Beside a depalletizer's front column stands a slender tube that carries cables. It is held only at the floor, and needs a tie to the column near its top.

Interfaces, with x from the column's middle and heights from the floor:
- The two front faces lie in one plane. The column's left edge is at x = −115. The tube is 100 mm wide about x = −372 and ends at 3,236 mm.
- The tube has M6 threads at x = −405, −383, −361 and −339, at heights 3,012 and 3,056 mm.
- The column has M6 threads at x = −85 and −45, at 3,034 mm.
- Hoses cross the plane of the faces between x = −260 and −230, from 3,085 to 3,110 mm high.
- Blocks stand on the column's face up to 2,926 mm.

Load: a 150 N knock on the tube, from any side. Indoors. Twenty a year.

Since both faces lie in one plane, a flat plate can tie them. It is laser cut from 5 mm S235 and painted, with no bend.

The band between column and tube is 85 mm high, from 2,991 to 3,076 mm. That clears the blocks below by 65 mm and the hoses above by 9 mm. Left of x = −280 the plate also runs up the tube's front to its top. This makes it L-shaped, and the notch leaves the hoses 20 mm at the side.

A knock square to the plate is the worst case. If it pulls the tube forwards, the plate bends at the nearest column screw, 287 mm away, where the hole leaves 78.4 mm of width: 150 × 287 / (78.4 × 5² / 6) gives 132 MPa, against a yield of 235 MPa. In 3 mm plate the same knock would give 366 MPa and bend it for good.

Ten 6.6 mm holes match the threads, eight on the tube and two on the column.

CAD program (build123d, mm):

```python
"""Strap, lying flat: x = 0 is the tube's middle, y = 0 the lower edge, 2,991 mm above the floor, and z = 0 the face that lies on tube and column."""

from build123d import *

CLEAR = {4: 4.5, 5: 5.5, 6: 6.6, 8: 9, 10: 11, 12: 13.5, 14: 15.5, 16: 17.5}  # ISO 273
SLIM_X = -372
SLIM_TOP = 3236
STRAP_T, STRAP_Z, STRAP_X = 5, (2991, 3076), (-426, -280, -25)
STRAP_SCREWS = [(SLIM_X + x, z) for x in (-33, -11, 11, 33) for z in (3012, 3056)]
STRAP_COLUMN_SCREWS = [(x, 3034) for x in (-85, -45)]
SUBTRACT = Mode.SUBTRACT
CENTRE = [(0, 0)]


def pierce(d, points=CENTRE):
    """Round holes in the open sketch."""
    with Locations(*points):
        Circle(d / 2, mode=SUBTRACT)


def panel(x0, x1, y0, y1, r=0):
    """A rectangle between limits, in the open sketch."""
    with Locations(((x0 + x1) / 2, (y0 + y1) / 2)):
        RectangleRounded(x1 - x0, y1 - y0, r) if r else Rectangle(x1 - x0, y1 - y0)


left, step, right = STRAP_X
with BuildPart() as part:
    with BuildSketch(Plane((-SLIM_X, -STRAP_Z[0], 0))):
        panel(left, step, STRAP_Z[0], SLIM_TOP)
        panel(left, right, *STRAP_Z)
        pierce(CLEAR[6], STRAP_SCREWS + STRAP_COLUMN_SCREWS)
    extrude(amount=STRAP_T)

result = part.part
```
